Hollow rotor shaft for the robot's largest joint drive, 800 a year. It turns at 3,500 rpm and passes 7.1 N m peak from motor to gear.

z is measured from the drive's mounting face toward the load.
- Rear ball bearing 50 × 65 × 7, z = 2.8 to 9.8; it locates the shaft both ways.
- Front ball bearing 55 × 72 × 9, z = 30 to 39, pressed on from the rear.
- Oil seal for 55 mm, z = 23.8 to 28.8. The shaft enters it rear end first.
- Gear's wave generator: 50 mm bore, back face at z = 52, four M5 screws on a 68 mm circle.
- Grease seal for 50 mm, its lip at z = 64.
- Motor rotor, brake hub and code disc, 50 mm bores, stacked from the rear bearing back to z = -66.7. They are clocked by a 5 × 3 × 45 mm key and clamped by an M50 × 1 nut, 4 mm thick, at 60 N m.
- A cable liner, 37.6 mm across, passes through at another speed.

Everything on this shaft sits at about 50 mm, and the liner needs the middle, so it is a thin tube. I turn it from hollow bar with a 40 mm bore, 1.2 mm clear of the liner all round. Under the thread relief 4.2 mm of wall remains. The nut pulls with about 6 kN, which is 10 MPa there.

42CrMo4 can be induction-hardened where the seals run, then ground together with the bearing seats.

The rear bearing stops on a shoulder 1 mm high. From there a 3 mm ramp leads the oil seal's lip up to its track. That track is 54.9 mm, so the front bearing slides over it without scratching it, and only then meets its 55 mm seat.

An 80 mm collar, 10 mm thick, takes the wave generator's screws. The nose tapers over its last 3 mm for the grease seal. The keyway is only 1.8 mm deep, because the clamped faces carry the torque.

The part in OpenSCAD (millimetres):

```openscad
// Shaft 45.

$fn = 180;
eps = 0.5;

LEAD_IN = 0.5;
GEAR_FIT = 0.02;
FIT = 0.04;
BEARING_PRESS = 0.008;
WAVE_SCREWS = [0, 90, 180, 270];
MIDDLE_WALL = 3;  // the motor's side of the wall
WINDING_GAP = 2.5;  // air all round the end turns
BEARING_WIDTH = 7;
RETAINER_PROUD = 0.2;  // the rear bearing's outer ring stands proud of the wall
BEARING_BACK = MIDDLE_WALL - RETAINER_PROUD;
SHAFT_STEP = 5;  // rear seat to front seat
SHOULDER_HIGH = 1;  // the rear bearing's shoulder
TRACK_RELIEF = 0.1;  // the front bearing passes clear over the seal's track
SEAL_LEAD = 3;  // the seals' lead-ins, under 30 degrees (ISO 6194-1)
NOSE_DROP = 1.7;

// DIN 6885-3 section, in a P9 seat; it clocks rotor, brake hub and code disc
KEY_SEAT = 4.98;
KEY_HIGH = 3;
KEY_SUNK = 1.8;

// ring nut for a pin spanner; it clamps code disc, brake hub, rotor and rear bearing to the shaft's shoulder
NUT_THICK = 4;
NUT_RELIEF = 2;
NUT_RELIEF_DEEP = 0.8;

BOARD_THICK = 1.6;
BOARD_STAND = 2.5;
BOARD_DISC_GAP = 3.1;
BOARD_DISC = 1.5;

// One size of actuator
web = 10;
spline_face = 66;
shaft = 50;
shaft_bore = 40;
front_width = 9;
front_seat = 30;
key = 45;
collar = 80;
collar_thick = 10;
wave_circle = 68;
wave_screw = 5;
stack = 16;
winding = 7;
brake = 26;

// The levels that follow from its parts
journal = shaft + SHAFT_STEP;
rear_shoulder = BEARING_BACK + BEARING_WIDTH;
shoulder = front_seat + front_width;
wave_back = spline_face - 4 - web;
stack_mid = MIDDLE_WALL - WINDING_GAP - winding - stack / 2;
brake_front = stack_mid - stack / 2 - winding - WINDING_GAP;
brake_back = brake_front - brake;
code_face = brake_back - BOARD_STAND - BOARD_THICK - BOARD_DISC_GAP;
code_back = code_face - BOARD_DISC;
shaft_back = code_back - NUT_THICK - LEAD_IN;
key_mid = brake_back - 5.5 + key / 2;

function toward(from, to, distance) = from + distance * (to - from) / norm(to - from);

// A profile of [r, z] in which a third number is a chamfer on that corner.
function chamfered(points) =
    let (n = len(points), corners = [for (p = points) [p[0], p[1]]])
    [for (i = [0 : n - 1])
        each len(points[i]) > 2
            ? [toward(corners[i], corners[(i + n - 1) % n], points[i][2]),
               toward(corners[i], corners[(i + 1) % n], points[i][2])]
            : [corners[i]]];

// Ground in one holding, for the rear bearing, the oil seal, the front bearing,
// and the wave generator with the nose seal: radii
rear = (shaft + BEARING_PRESS) / 2;
track = (journal - TRACK_RELIEF) / 2;
front = (journal + BEARING_PRESS) / 2;
nose = (shaft - GEAR_FIT) / 2;

// It lies under the code disc's hub, so the nut never runs out of thread.
groove = shaft / 2 - NUT_RELIEF_DEEP;
groove_front = code_back + NUT_RELIEF;

r = (shaft - FIT) / 2;
collar_back = wave_back - collar_thick;
end = spline_face + 2;

shaft_profile = [
    [shaft_bore / 2, shaft_back, LEAD_IN],
    [r, shaft_back, LEAD_IN],
    [r, code_back],
    [groove, code_back],
    [groove, groove_front],
    [r, groove_front],
    [r, BEARING_BACK - 1],
    [rear, BEARING_BACK],
    [rear, rear_shoulder],
    [shaft / 2 + SHOULDER_HIGH, rear_shoulder],
    [track, rear_shoulder + SEAL_LEAD],
    [track, front_seat - 0.3],
    [front, front_seat + 0.3],
    [front, shoulder],
    [journal / 2 + 1.5, shoulder, 0.2],
    [journal / 2 + 1.5, collar_back, LEAD_IN],
    [collar / 2, collar_back, LEAD_IN],
    [collar / 2, wave_back, LEAD_IN],
    [nose, wave_back, LEAD_IN],
    [nose, end - SEAL_LEAD],
    [nose - NOSE_DROP, end],
    [shaft_bore / 2, end, LEAD_IN]
];

module shaft_holes() {
    for (angle = WAVE_SCREWS)
        rotate([0, 0, angle])
            translate([wave_circle / 2, 0, collar_back - eps])
                cylinder(d = wave_screw, h = collar_thick + 2 * eps);
}

module keyway() {
    translate([shaft / 2 - KEY_SUNK, 0, key_mid])
        rotate([0, 90, 0])
            hull()
                for (side = [-1, 1])
                    translate([side * (key - KEY_SEAT) / 2, 0, 0])
                        cylinder(d = KEY_SEAT, h = KEY_HIGH);
}

difference() {
    rotate_extrude()
        polygon(chamfered(shaft_profile));
    shaft_holes();
    keyway();
}
```
